- Keeps the spray of a spinning floor brush inside the machine.
- The brush is 228 mm across, turns at 270 rpm and throws water at about 3 m/s.
- It hangs on a steel rim of 123 mm outer radius about the brush axis. The rim reaches from 43 to 73 mm above the floor and spans 186°.
- The rim has four M4 threads 57 mm up, at ±28° and ±84° from its middle.
- A steel clamping strip presses from outside, from 48 to 66 mm up.
- The brush deck sinks as the bristles wear.
- It must give way to sills and cables without damage.
- Detergent, grit, 5 to 40 °C.
- 4,000 a year; cleaners see it as a wearing part.

Something that meets sills every day should bend, so the skirt is natural rubber sheet, 2 mm thick. It is cut flat on a steel-rule die, about 402 mm long, and takes its curve when it is screwed to the rim.

It is 62 mm high. The top edge, at 68 mm, stands 2 mm above the clamping strip, so the strip grips over its full height. Below the rim 37 mm hang free and can fold.

With new brushes the lower edge is 6 mm above the floor: low enough to catch the flat spray, yet clear of the floor. Once the bristles have worn by 6 mm it touches and starts to trail.

Four 4.5 mm holes match the rim's threads. The outline is a plain rectangle with nothing handed, so either brush takes the same skirt.

CAD program (build123d, mm):

```python
"""Splash skirt."""

import math
from build123d import *

HIGH = (Align.CENTER, Align.CENTER, Align.MAX)
CUT = Mode.SUBTRACT
CLEAR = {3: 3.4, 4: 4.5, 5: 5.5, 6: 6.6, 8: 9, 10: 11}  # clearance holes


def facing(origin, turn=0, lean=0):
    """An upright plane that looks forward, then is turned toward +x and leans back; its y points up."""
    t, l = math.radians(turn), math.radians(lean)
    return Plane(origin, x_dir=(math.cos(t), math.sin(t), 0), z_dir=(math.sin(t) * math.cos(l), -math.cos(t) * math.cos(l), math.sin(l)))


DECK_R = 123
SKIRT_ARC = 186
SKIRT_ANGLES = (-84, -28, 28, 84)
SKIRT_SCREW_Z = 57
SPLASH_SKIRT = (DECK_R, 2, 6, 68, SKIRT_ARC, SKIRT_ANGLES, CLEAR[4], SKIRT_SCREW_Z)


def ring(points, place):
    """A closed wire with round corners; place(u, v) says where a point of the outline lies."""
    corners, turns, edges = [Vector(u, v) for u, v, _ in points], [], []
    for k, (here, (_, _, r)) in enumerate(zip(corners, points)):
        a, b = (corners[k - 1] - here).normalized(), (corners[(k + 1) % len(corners)] - here).normalized()
        half = math.radians(a.get_angle(b)) / 2
        turns.append([here + a * (r / math.tan(half)), here + (a + b).normalized() * (r / math.sin(half) - r), here + b * (r / math.tan(half))] if r else [here])
    for turn, following in zip(turns, turns[1:] + turns[:1]):
        if len(turn) > 1:
            edges.append(Edge.make_three_point_arc(*(place(p.X, p.Y) for p in turn)))
        run = [Vector(place(p.X, p.Y)) for p in (turn[-1] + (following[0] - turn[-1]) * (k / 8) for k in range(9))]
        if (run[8] - run[0]).length > 1e-4:
            straight = (run[4] - (run[0] + run[8]) / 2).length < 0.01
            edges.append(Edge.make_line(run[0], run[8]) if straight else Edge.make_spline(run, parameters=list(range(9))))
    return Wire(edges)


def on(plane, height=0):
    return lambda u, v: plane.from_local_coords((u, v, height))


def sketch(points, plane=Plane.XY, height=0):
    """An outline as a face that looks along the plane's normal."""
    face = Face(ring(points, on(plane, height)))
    return face if face.normal_at().dot(plane.z_dir) > 0 else -face


def bore(planes, points, d, depth=None, above=0):
    """Holes into one plane or several: to a depth, or through a wall that lies there."""
    depth, above = (depth, above) if depth else (11, 7)
    with Locations([plane.location * Pos(u, v, above) for plane in (planes if isinstance(planes, list) else [planes]) for u, v in points]):
        Cylinder(d / 2, depth + above, align=HIGH, mode=CUT)


def spin(points, arc=360, mode=Mode.ADD):
    """Revolves (radius, z) or (radius, z, corner radius) about z, evenly to each side of +x."""
    revolve(sketch([(*p, 0)[:3] for p in points], Plane.XZ).rotate(Axis.Z, -arc / 2 * (arc < 360)), Axis.Z, arc, mode=mode)


def radial(radius, angles, z):
    """Planes that look outward from the z axis."""
    return [facing((radius * math.cos(math.radians(a)), radius * math.sin(math.radians(a)), z), a + 90) for a in angles]


def rolled(inner, t, low, high, arc, angles, hole, z):
    """A strip rolled about z, with a row of holes."""
    with BuildPart() as strip:
        spin([(inner, low), (inner + t, low), (inner + t, high), (inner, high)], arc)
        bore(radial(inner + t, angles, z), [(0, 0)], hole)
    return strip.part


result = rolled(*SPLASH_SKIRT)
```
